- The pin on which a hand lever turns. The lever latches a drone's folding arm.
- Datum: the outer face of the first fork cheek, with the pin running inward from it.
- Fork: two aluminium cheeks, each about 5.2 mm thick and bored 6.00 mm. Their outer faces are 71.66 mm apart.
- Lever: stands between the cheeks. Its two 3 mm walls are bored 6.02 mm and lie about 0.4 mm inside the cheeks.
- Far end: a 1 mm washer and an M5 lock nut, 6.2 mm high.
- Load: 1.5 kN across the pin, half at each cheek. A rotor side load of 46 N at 750 mm, over the link's 48 mm lever, gives 0.7 kN; the latch's preload doubles it.
- The lever swings by hand several times a day, in spray and dust.
- Quantity: 120,000 a year.

Each end carries 750 N from a lever wall to a cheek whose middles lie about 4.5 mm apart. That bends a 6 mm pin to roughly 160 MPa. Stainless rod would do for strength, but the lever also rubs here, so I want a hard surface. I choose 23MnB4, headed cold, thread rolled, hardened, ground and coated with zinc flake.

The shank is 5.94 mm, which leaves 0.06 mm in the fork and 0.08 mm in the lever. It runs through both cheeks, so no thread bears in aluminium.

The grip is 71.6 mm, 0.06 mm less than the fork's width. The nut pulls the cheeks in by that much and then lands on the shoulder, so that it can't pinch the lever. For that the thread is M4, not M5: the lead-in leaves the shoulder's face only 5.34 mm across, and an M5 washer's hole is 5.3 to 5.5 mm, so that washer would ride up the lead-in and the nut would go on squeezing the cheeks. An M4 washer's 4.3 mm hole leaves a rim 0.5 mm wide to land on. So I ask the latch's designer to replace the M5 washer and nut with an M4 washer, 9 mm across and 0.8 mm thick, and a thin M4 lock nut, 5 mm high.

A flat 11 mm head with a 4 mm hexagon socket spreads the clamp load. The 8 mm of M4 thread takes washer and nut with about 2 mm to spare.

CAD program (build123d, mm):

```python
"""Lever pin."""

from math import cos, radians, sin, sqrt
from build123d import *

LATCH_D = 6
PIN_PLAY = 0.06
LATCH_PIN = (LATCH_D, 4, 71.6)  # shank, thread and grip: an M4 washer lands on the shoulder, an M5 one would slip over it
CUT = Mode.SUBTRACT


def polar(r, angle):
    return r * cos(radians(angle)), r * sin(radians(angle))


def circle_of(r, count, start=0):
    return [polar(r, start + 360 * k / count) for k in range(count)]


def sketch(points, r=0):
    """A polygon with its corners rounded."""
    area = sum(a[0] * b[1] - a[1] * b[0] for a, b in zip(points, points[1:] + points[:1]))
    with BuildSketch() as s:
        Polygon(*(points if area > 0 else points[::-1]), align=None)
        if r:
            fillet(s.vertices(), r)
    return s.sketch.face()


def prism(outline, z, h, draft=0, r=0, mode=Mode.ADD, on=Plane.XY, at=(Location(),)):
    """Extrudes an outline from z by h (downward if negative), narrowing by the draft."""
    face = outline if isinstance(outline, Face) else sketch(outline, r)
    h = round(h, 4)
    solid = Solid.extrude_taper(face, (0, 0, abs(h)), draft) if draft else Solid.extrude(face, (0, 0, abs(h)))
    solid = solid.mirror(Plane.XY) if h < 0 else solid
    add([on.location * place * Pos(0, 0, z) * solid for place in at], mode=mode)


def turned(profile, mode=Mode.ADD, on=Plane.XY):
    """Revolves a profile of (radius, z)."""
    add(on.location * Solid.revolve(Plane.XZ * sketch(profile), 360, Axis.Z), mode=mode)


PIN_HEAD = 3.5


def pin_profile(d, thread, grip):
    """A shouldered pin with a lead-in, head on z = 0."""
    r, head, tip = (d - PIN_PLAY) / 2, 0.75 * d + 1, -grip - thread - 4
    return [(0, tip), (thread / 2, tip), (thread / 2, -grip), (r - d / 20, -grip), (r, 1 - grip), (r, 0), (head, 0), (head, PIN_HEAD - 1), (head - 1.6, PIN_HEAD), (0, PIN_HEAD)]


with BuildPart() as p:
    turned(pin_profile(*LATCH_PIN))
    prism(circle_of(4 / sqrt(3), 6), PIN_HEAD - 2.6, 3, mode=CUT)

result = p.part
```
